On a robot's forearm a torch lead, 18 mm thick, runs through a short open channel. At each corner of the channel's two ends an upright roller keeps the lead off the sheet edges. This part holds one roller.

Datum: the outer face and the end of the channel's steel cheek, and the roller's mid height.
- Roller 20 mm diameter, 56 mm long, on an M5 screw. Its axis is 11 mm inside the cheek's outer face and 19 mm beyond its end.
- Another M5 axle passes through the cheek 9 mm back from its end, 16 mm below mid height.
- The lead swings outward as it leaves, and must touch only the roller.
- Side pull up to 100 N.
- One part for left and right, front and rear.
- Sparks; the lead mustn't be cut.
- 400 a year.

The roller needs support at both ends and the part needs a face to weld to the cheek, so I fold a U from 3 mm S235. Inside it is 58 mm high, which leaves the roller 1 mm at each end between the flat faces. Whole bends would take most of that: their inside radius is 3 mm and the roller runs 1 mm from the web, so a square-edged roller would meet a bend after only 0.2 mm of end play, and rub there as it sinks or is pulled sideways. So I cut a window, 14 mm wide, through each bend beside the roller. The roller reaches over a bend only within √(10² − 8²) = 6 mm either side of its axis, so the window clears it, and it can use its full 1 mm and turn on the flat of the flange.

Of each bend's 31 mm, 9 mm stays on the cheek's side of the window and 8 mm beyond it. If the 9 mm alone held its flange against half the 100 N pull, 11.5 mm from its middle, the twist would give about 27 N/mm² of shear; S235 yields in shear at about 135.

The web carries on backward as a tab, 46 mm high, that lies flat on the cheek for 22 mm and is welded there. The flanges carry the M5 screw on which the roller turns.

To keep the lead off steel, the flanges stop 3 mm short of the roller's face, and their outer corners are cut off at a slant where the lead swings out.

The other axle passes through the tab. One hole would make the part handed, so I cut two, 16 mm above and below the middle; turned over, the same piece fits all four corners. It is tumbled to round the laser's edges, then powder coated after welding.

CAD program (build123d, mm):

```python
"""Roller cage. Its web lies on a cheek of the guide, at x = 0; the roller stands past the cheek's end, toward +y. The flanges are cut back where the lead swings out."""

import math
from collections import namedtuple
from build123d import *

SHEET = 3
GUIDE_W = 64
ROLLER_D = 20
ROLLER_X = 21
X = Vector(1, 0, 0)
Z = Vector(0, 0, 1)
THREADS = {2: (0.4, 2.4, 3.8, 0.9), 2.5: (0.45, 2.9, 4.5, 2), 3: (0.5, 3.4, 5.5, 2.5), 4: (0.7, 4.5, 7, 3), 5: (0.8, 5.5, 8.5, 4), 6: (1, 6.6, 10, 5), 8: (1.25, 9, 13, 6), 10: (1.5, 11, 16, 8), 12: (1.75, 13.5, 18, 10)}
PITCH, CLEAR, HEAD, KEY = ({m: row[k] for m, row in THREADS.items()} for k in range(4))
DOWN = (Align.CENTER, Align.CENTER, Align.MAX)
Holes = namedtuple("Holes", "face points kind d depth blind fine", defaults=[False, None])  # face: a plane that looks out of the metal; kind: drill, tap, ream, sink or counterbore; fine: a pitch


def level(z, way=1):
    """The face at height z that looks up (1) or down (-1)."""
    return Plane((0, 0, z), X, Z * way)


def tap_drill(m, fine=None):
    return round(round((m - (fine or PITCH[m])) * 20 + 0.01) / 20, 2)


SINK = 2.26  # a countersink's mouth, in diameters of its ISO 10642 screw


def countersink(m):
    Cone(CLEAR[m] / 2, SINK * m / 2, (SINK * m - CLEAR[m]) / 2, align=DOWN, mode=Mode.SUBTRACT)


def drill(*patterns):
    """Cuts patterns of holes into the part that is being built."""
    for h in patterns:
        with Locations(*[h.face.location * Pos(x, y) for x, y in h.points]):
            Cylinder((CLEAR[h.d] if h.kind == "sink" else h.d) / 2, h.depth, align=DOWN, mode=Mode.SUBTRACT)
            if h.kind == "tap" and h.blind:
                Cylinder(tap_drill(h.d) / 2, h.depth + 2 * PITCH[h.d], align=DOWN, mode=Mode.SUBTRACT)
            if h.kind == "sink":
                countersink(h.d)


def block(x, y, z, mode=Mode.ADD):
    """A box between two values on each axis."""
    with Locations((sum(x) / 2, sum(y) / 2, sum(z) / 2)):
        Box(*(abs(b - a) for a, b in (x, y, z)), mode=mode)


def anticlockwise(points):
    area = sum(a[0] * b[1] - b[0] * a[1] for a, b in zip(points, [*points[1:], points[0]]))
    return list(points) if area > 0 else list(points)[::-1]


def outline(points, plane=Plane.XY):
    """A polygon on a plane; a third number rounds a corner."""
    points, ends = anticlockwise(points), []
    for a, b, c in zip([points[-1], *points], points, [*points[1:], points[0]]):
        at, radius = Vector(*b[:2]), b[2] if len(b) > 2 else 0
        u, v = (at - Vector(*a[:2])).normalized(), (Vector(*c[:2]) - at).normalized()
        lead = radius * math.tan(math.radians(u.get_angle(v)) / 2) if radius else 0
        ends.append((at - u * lead, u, at + v * lead))
    edges = [Edge.make_tangent_arc(*corner) for corner in ends if corner[0] != corner[2]]
    edges += [Edge.make_line(a[2], b[0]) for a, b in zip(ends, [*ends[1:], ends[0]]) if a[2] != b[0]]
    return plane.location * Face(Wire(edges))


def folded(path, t, plane=Plane.XY, radius=None):
    """The section of a folded sheet: path is one of its faces, and the metal lies on the left of it. The inside radius is one thickness."""
    path, radius, near, far = [Vector(*p) for p in path], radius or t, [], []
    for k, p in enumerate(path):
        u, v = (path[max(k, 1)] - path[max(k, 1) - 1]).normalized(), (path[min(k + 1, len(path) - 1)] - path[min(k + 1, len(path) - 1) - 1]).normalized()
        q, bend = p + Z.cross(u + v) * (t / (1 + u.dot(v))), u.cross(v).Z
        near.append((p.X, p.Y, (radius + t * (bend > 0)) * (abs(bend) > 0.01)))
        far.append((q.X, q.Y, (radius + t * (bend < 0)) * (abs(bend) > 0.01)))
    return outline(near + far[::-1], plane)


def across(y):
    """The plane of x and z at y; it looks toward -y."""
    return Plane.XZ.offset(-y)


def along(x):
    """The plane of y and z at x; it looks toward +x."""
    return Plane.YZ.offset(x)


CAGE_Z, CAGE_OUT, CAGE_BACK = 8, 34, 3  # CAGE_BACK: how far a cage's flanges lie behind the face of its roller
BED_INSET, BED_Z = 9, 24  # the lead lies on a roller just inside each end of the guide
BEND_WINDOW = 14  # width of the window in each bend, which keeps the bend off the roller's end

half, reach = GUIDE_W / 2, GUIDE_W / 2 - ROLLER_X + ROLLER_D / 2 - CAGE_BACK
with BuildPart() as cage:
    extrude(folded([(-reach, -half), (SHEET, -half), (SHEET, half), (-reach, half)], SHEET, across(CAGE_OUT)), CAGE_OUT - 3)
    block((0, SHEET), (-22, 3), (9 - half, half - 9))
    for side in (-1, 1):  # each window runs 1 past its bend
        block((-SHEET - 1, SHEET + 1), (CAGE_OUT - 15 - BEND_WINDOW / 2, CAGE_OUT - 15 + BEND_WINDOW / 2), (side * (half - 2 * SHEET - 1), side * (half + 1)), Mode.SUBTRACT)
    extrude(outline([(-reach, CAGE_OUT - 12), (10 - reach, CAGE_OUT), (-reach, CAGE_OUT)], level(-half)), GUIDE_W, mode=Mode.SUBTRACT)
    drill(Holes(level(half), [(ROLLER_X - half, CAGE_OUT - 15)], "drill", CLEAR[5], GUIDE_W),
          Holes(along(SHEET), [(-BED_INSET, side * (CAGE_Z + half - BED_Z)) for side in (-1, 1)], "drill", CLEAR[5], SHEET))

result = cage.part
```
